The case of this mixer has no vents, and its motor gives off about 20 W. We need a fan on the rotating hub to stir the air, which may reach 85 °C, from the motor to the walls.

Zero is the shaft's axis at the hub's top face. The fan's seat there is 30 mm across and 3 mm deep, with a flat 14 mm from the axis towards +x, above a 32 mm body that runs on down to z -33.5. A counterweight lies on z 0 and covers the fan out to 22 mm radius over part of the circle.

Fixed bolt heads stand 25 mm from the axis, and the motor's studs end at z -30. Two screws in the hub, at z -27 towards +x and +y, must stay within reach of a key. Speed is up to 3,200 rpm. Quantity: 10,000 a year.

At 85 °C and 3,200 rpm the blades must stay stiff, so the fan is moulded in PA6 with 30% glass fibre.

It is a disc 45 mm across and 1.5 mm thick, which leaves 2.5 mm to the bolt heads. Eight straight blades hang from it to z -27, 3 mm above the studs. Each is 1.5 mm thick and 5.7 mm deep, and clears the hub's body by 0.4 mm. A blade weighs 0.24 g and pulls outward with 0.52 N at full speed; at its root that is 6.6 / 8.1 = 0.8 MPa.

The blades stand 22.5° off the flat, so a gap faces each of the two screws. The flat fixes that angle and drives the fan.

Round the seat the disc thickens to 3 mm. The bore is 0.05 mm a side tight, and the fan is shut in between the hub's shoulder and the counterweight. All blades point down, so a plain two-part mould is enough.

The part in FreeCAD (millimetres):

```python
"""Fan. Draws air up past the motor and throws it at the cover's walls. It is shut in between the counterweight and the shoulder of the eccentric, the rotating hub that carries it. The origin lies on its top face."""

import math

import FreeCAD as App
import Part
from FreeCAD import Vector

ECCENTRIC_D = 32
FAN_D, FAN_SEAT_D, FAN_FLAT, FAN_H, FAN_T, FAN_HUB, FAN_BLADES = 45, 30, 14, 27, 1.5, 3, 8  # FAN_FLAT: from the axis
DOWN = Vector(0, 0, -1)


def fan_seat(tight=0):
    """Round, with a flat that drives the fan."""
    radius, x = FAN_SEAT_D / 2 - tight, FAN_FLAT - tight
    y = math.sqrt(radius**2 - x**2)
    arc = Part.Arc(Vector(x, y, 0), Vector(-radius, 0, 0), Vector(x, -y, 0))
    flat = Part.LineSegment(Vector(x, -y, 0), Vector(x, y, 0))
    return Part.Face(Part.Wire([arc.toShape(), flat.toShape()]))


def blade_profile(z, inset=0):
    """Rectangle across the blade at height z, drawn in on every side by inset."""
    middle = (r + root) / 2
    x, y = (r - root - 0.8) / 2 - inset, FAN_T / 2 - inset
    return Part.makePolygon([
        Vector(middle - x, -y, z),
        Vector(middle + x, -y, z),
        Vector(middle + x, y, z),
        Vector(middle - x, y, z),
        Vector(middle - x, -y, z),
    ])


r, root = FAN_D / 2, ECCENTRIC_D / 2
fan = Part.makeCylinder(r, FAN_T, Vector(0, 0, 0), DOWN)
hub = Part.makeCylinder(root + 1, FAN_HUB, Vector(0, 0, 0), DOWN)

taper = (FAN_H - FAN_T) * math.tan(math.radians(0.55))
blade = Part.makeLoft([blade_profile(-FAN_T), blade_profile(-FAN_H, taper)], True, True)
blades = [
    blade.rotated(Vector(0, 0, 0), Vector(0, 0, 1), (i + 0.5) * 360 / FAN_BLADES)
    for i in range(FAN_BLADES)
]

fan = fan.multiFuse([hub] + blades).removeSplitter()
fan = fan.cut(fan_seat(0.05).extrude(DOWN * FAN_HUB))

result = fan
Part.show(result)
```
